When a collet indexer is shut, a ring of balls pushes forward with 5 kN. This plate carries that push to the spindle's rear end, and clicks as the grip is adjusted. Distances are from that spindle end.

- Balls: 17 of 8 mm, at 22 to 23.5 mm radius, touching the plate 23 mm behind.
- Spring washer, 54 × 35.4 × 2.28 mm, between plate and spindle. The spindle presses it inside 40.5 mm diameter, and it must dish 0.2 mm.
- Draw tube, 34.9 mm: turns with the plate but slides 0.7 mm in it. An M5 × 10 dog-point screw links them, 10.5 mm behind, its outer end 25.6 mm from the axis.
- Sleeve with a 52 mm bore, 70 mm outside: slides on the plate and stops 5.2 mm behind.
- Sprung detent at 31 mm radius, its tip 0.45 mm in front, flanks 30° to the plate: 24 clicks a turn.
- Keep clear of a 54 mm nut 1 mm in front, screw heads 2.5 mm in front, and lever arms 73 mm apart.
- 500 a year.

Each ball presses with 5,000 / 17 = 294 N on a spot about 0.4 mm across, which would dent soft steel. The plate is turned from 16MnCr5, case-hardened and ground, so the ball face and the click grooves are hard over a tough core.

From ball face to washer seat is 20.7 mm, which with the 2.28 mm washer fills the 23 mm to the spindle. A recess 50 mm across and 0.6 mm deep leaves the washer resting on its rim only, with room to dish 0.2 mm.

The hub is 51.96 mm across, so the sleeve slides on it with 0.04 mm play. The M5 hole goes through its wall, and the screw ends 0.4 mm below the surface, clear of the sleeve. A 69 mm flange stops the sleeve and passes between the lever arms.

On the flange a rim 3.5 mm high reaches forward to the detent. Its 57 mm bore clears the nut by 1.5 mm all round. It carries 24 V-grooves, 1 mm deep, with 30° flanks to match the detent.

CAD program (build123d, mm):

```python
"""Clutch plate. z = 0 is the ball face, 23 mm behind the spindle's rear end, and z points forward.

Names ending in _Z are heights from the indexer's rear face, 50 mm behind that spindle end.
"""

from math import cos, radians, sin, tan
from build123d import *

def polar(r, angle):
    return r * cos(radians(angle)), r * sin(radians(angle))


def slope(angle):
    return tan(radians(angle))


PLAY = 0.04
DIVISIONS = 24
UP = (Align.CENTER, Align.CENTER, Align.MIN)
SPINDLE_Z = 50
DETENT_R = 31
PIVOT_Y = 30
TILT = 7
THROW = 17
TUBE_Z = 3
TUBE_D = 35
KNOB_H = 10
CAM_Z, END_PLAY = TUBE_Z + KNOB_H, 0.1
SLEEVE_Z = CAM_Z + END_PLAY
SLEEVE_H = 23
GROOVE_PLAY = 0.3
STROKE = polar(PIVOT_Y, TILT)[1] + polar(PIVOT_Y, THROW - TILT)[1] - GROOVE_PLAY
BALL_D = 8
BALL_R = 22
BALL_Z = 23
SLEEVE_BORE = 2 * BALL_R + BALL_D
WASHER_T = 2.28
LEDGE_D, LEDGE_H = 50, 0.6  # the washer lies on its rim and dishes 0.2 at 5 kN, so that a click adds only 1 kN
WASHER_Z, CLUTCH_Z = SPINDLE_Z - WASHER_T, BALL_Z + BALL_D / 2
CLUTCH_D, CLUTCH_RIM_D, CLUTCH_RIM_H, CLICK_DEPTH, CLICK_ANGLE = 69, 57, 3.5, 1, 30
CLUTCH_HUB, CLUTCH_FACE = SLEEVE_Z + SLEEVE_H + STROKE + END_PLAY - CLUTCH_Z, WASHER_Z - CLUTCH_Z
CLUTCH_H = CLUTCH_FACE + CLUTCH_RIM_H
DRIVE_Z = 39.5


def section(outside, inside=()):
    """Half section of a round piece; both outlines are (diameter, height), from the bottom up."""
    inside = inside or [(0, outside[0][1]), (0, outside[-1][1])]
    with BuildSketch(Plane.XZ) as half:
        Polygon(*[(d / 2, z) for d, z in [*outside, *reversed(inside)]], align=None)
    return half.sketch


def hole(at, way, *steps):
    """A stepped hole; each step is (diameter, depth)."""
    with Locations(Plane(at, z_dir=way)):
        for d, depth in steps:
            Cylinder(d / 2, depth, align=UP, mode=Mode.SUBTRACT)


def chamfered(d, length, edge):
    """Outline of a cylinder with both edges broken; a negative edge gives a bore."""
    return [(d - 2 * edge, 0), (d, abs(edge)), (d, length - abs(edge)), (d - 2 * edge, length)]


CLUTCH_OUTSIDE = [(SLEEVE_BORE - 1, 0), (SLEEVE_BORE - PLAY, 0.5), (SLEEVE_BORE - PLAY, CLUTCH_HUB), (CLUTCH_D - 1, CLUTCH_HUB),
                  (CLUTCH_D, CLUTCH_HUB + 0.5), (CLUTCH_D, CLUTCH_H)]
CLUTCH_INSIDE = [*chamfered(TUBE_D, CLUTCH_FACE - LEDGE_H, -0.5), (LEDGE_D, CLUTCH_FACE - LEDGE_H), (LEDGE_D, CLUTCH_FACE),
                 (CLUTCH_RIM_D, CLUTCH_FACE), (CLUTCH_RIM_D, CLUTCH_H)]

with BuildPart() as click:
    with BuildSketch(Plane.YZ), Locations((0, CLUTCH_H)):
        Polygon((0, -CLICK_DEPTH), *[(s * CLICK_DEPTH / slope(CLICK_ANGLE), 0) for s in (1, -1)], align=None)
    extrude(amount=5, both=True)
with BuildPart() as clutch:
    revolve(section(CLUTCH_OUTSIDE, CLUTCH_INSIDE))
    with PolarLocations(DETENT_R, DIVISIONS):
        add(click.part, mode=Mode.SUBTRACT)
    hole((0, 0, DRIVE_Z - CLUTCH_Z), (0, 1, 0), (5, CLUTCH_D))

result = clutch.part
```
